The right underarm bolster of a patient lift swings on the chest plate, and this bracket carries it. Datum: the swing axis at the bracket's underside; x outward, y down the plate, z toward the user.

- An M8 screw clamps a bearing sleeve on the axis.
- A stop screw with an M6 thread sits at x 0, y 39.
- A locking pin of 8 mm engages at radius 73, in 10 degree steps from 10 degrees outward of +y to 30 degrees inward.
- The bolster's core is a 30 mm aluminium tube. Its plane crosses the underside at x 88 and leans 12.5 degrees inward. In that plane its axis passes y −73, height 71, and rises 30 degrees toward +y.
- Foam is moulded round tube and bracket and must not slip.
- Load: about 140 N m, twisting the bracket about x.
- 400 a year.

One bent plate can be both the swinging foot and the blade that rises to the tube, with no weld at the corner where the twist is greatest. Where foot meets bend it is 90 mm wide. In 8 mm plate, 140 N m gives 3 × 140,000/(90 × 64) = 73 MPa in shear, about two thirds of what 5052-H32 stands.

That alloy bends cold, and I give it a 14 mm inside radius. The bend is 102.5 degrees, which sets the 12.5 degree lean.

The foot is a 44 mm radius disc round the axis, stretched to take in five 8.2 mm index holes. Their mouths are chamfered so that the pin finds them. The 8 mm thickness also gives the M6 thread enough depth.

The blade's top edge follows the tube's underside for about 124 mm, which is the weld. A 34 mm hole in the blade lets the foam flow through and lock.

The part in CadQuery (millimetres):

```python
"""Right bolster bracket."""

import math
import cadquery as cq


def polar(start, length, angle):
    """The point that lies length from start, angle degrees above the first axis."""
    return (start[0] + length * math.cos(math.radians(angle)), start[1] + length * math.sin(math.radians(angle)))


def heading(start, end):
    return math.degrees(math.atan2(end[1] - start[1], end[0] - start[0]))


def tan(angle):
    return math.tan(math.radians(angle))


LEAD_IN = 0.5  # chamfer at the mouth of every seat
LUG = 8
DISC_R = 44
STOP_RADIUS, INDEX_RADIUS, INDEX_STEP, BOLSTER_IN, BOLSTER_OUT = 39, 73, 10, 10, 30
BOLSTER_ROLL = 12.5
BOLSTER_OFFSET = 88
BRACKET_BEND = 14
BOLSTER_FRONT = (-73, 71)
FRONT_LEG = (242, 30)
BRACKET_SPAN = (-8, 82)
CORE_D = 30
INDEX_HOLE = 8.2


def band_round(*circles):
    """A closed band drawn anticlockwise round circles (x, y, radius); a radius of 0 is a corner."""
    normals = [
        heading(a, b) - math.degrees(math.acos((a[2] - b[2]) / math.dist(a[:2], b[:2])))
        for a, b in zip(circles, circles[1:] + circles[:1])
    ]
    band = cq.Workplane("XY").moveTo(*polar(circles[0], circles[0][2], normals[-1]))
    for k, circle in enumerate(circles):
        arrive, leave = normals[k - 1], normals[k]
        if circle[2]:
            turn = (leave - arrive) % 360
            band = band.threePointArc(
                polar(circle, circle[2], arrive + turn / 2), polar(circle, circle[2], leave)
            )
        if k < len(circles) - 1:
            after = circles[k + 1]
            band = band.lineTo(*polar(after, after[2], leave))
    return band.close()


INDEX_HOLES = [polar((0, 0), INDEX_RADIUS, 90 + turn) for turn in range(-BOLSTER_IN, BOLSTER_OUT + 1, INDEX_STEP)]
BRACKET_ANGLE = 90 + BOLSTER_ROLL
BRACKET_APEX = BOLSTER_OFFSET + LUG / 2 / math.cos(math.radians(BOLSTER_ROLL))  # where the blade's outer face meets the plate
BRACKET_SETBACK = (BRACKET_BEND + LUG) * tan(BRACKET_ANGLE / 2)
BRACKET_FLAT = BRACKET_APEX - BRACKET_SETBACK
BLADE_ROOT = BRACKET_SETBACK - LUG / 2 * tan(BOLSTER_ROLL)  # where the bend ends, in the blade's plane
BLADE_PLANE = cq.Plane(
    origin=(BOLSTER_OFFSET, 0, 0),
    xDir=(0, 1, 0),
    normal=(math.cos(math.radians(BOLSTER_ROLL)), 0, math.sin(math.radians(BOLSTER_ROLL))),
)


def bracket_foot():
    foot = band_round(
        (0, 0, DISC_R),
        (BRACKET_FLAT - 6, BRACKET_SPAN[0], 0),
        (BRACKET_FLAT, BRACKET_SPAN[0], 0),
        (BRACKET_FLAT, BRACKET_SPAN[1], 0),
        (-12, BRACKET_SPAN[1] - 30, 32),
        (*INDEX_HOLES[-1], 11),
    ).extrude(LUG)
    # reamed index holes, with a lead-in at both mouths
    foot = foot.faces(">Z").workplane(origin=(0, 0, 0)).pushPoints(INDEX_HOLES).hole(INDEX_HOLE)
    foot = foot.edges(cq.selectors.RadiusNthSelector(0)).chamfer(LEAD_IN)
    foot = foot.faces(">Z").workplane(origin=(0, 0, 0)).hole(8.2)
    return foot.faces(">Z").workplane(origin=(0, 0, 0)).pushPoints([(0, STOP_RADIUS)]).hole(6)  # M6


def bracket_bend():
    return (
        cq.Workplane("YZ", origin=(BRACKET_FLAT, 0, 0))
        .moveTo(BRACKET_SPAN[0], 0)
        .rect(BRACKET_SPAN[1] - BRACKET_SPAN[0], LUG, centered=False)
        .revolve(BRACKET_ANGLE, (0, LUG + BRACKET_BEND), (-1, LUG + BRACKET_BEND))
    )


def bracket_blade():
    """It rises to the core tube, and is welded along its underside."""
    under = polar(BOLSTER_FRONT, CORE_D / 2, FRONT_LEG[1] - 90)
    front, rear = (
        polar(under, reach, FRONT_LEG[1])
        for reach in ((BRACKET_SPAN[0] - under[0]) / math.cos(math.radians(FRONT_LEG[1])), 190)
    )
    knee = (BRACKET_SPAN[1], 110)
    lean = heading(knee, rear)
    trim = 60 * tan((90 - lean) / 2)  # from the knee to either end of its 60 mm radius
    blade = (
        cq.Workplane(BLADE_PLANE)
        .moveTo(BRACKET_SPAN[0], BLADE_ROOT)
        .lineTo(BRACKET_SPAN[1], BLADE_ROOT)
        .lineTo(knee[0], knee[1] - trim)
        .tangentArcPoint(polar(knee, trim, lean), relative=False)
        .lineTo(*rear)
        .lineTo(*front)
        .close()
        .extrude(LUG / 2, both=True)
    )
    # the foam keys through it
    keyhole = cq.Workplane(BLADE_PLANE).moveTo(46, 86).circle(17).extrude(LUG, both=True)
    return blade.cut(keyhole)


result = bracket_foot().union(bracket_bend()).union(bracket_blade())
```
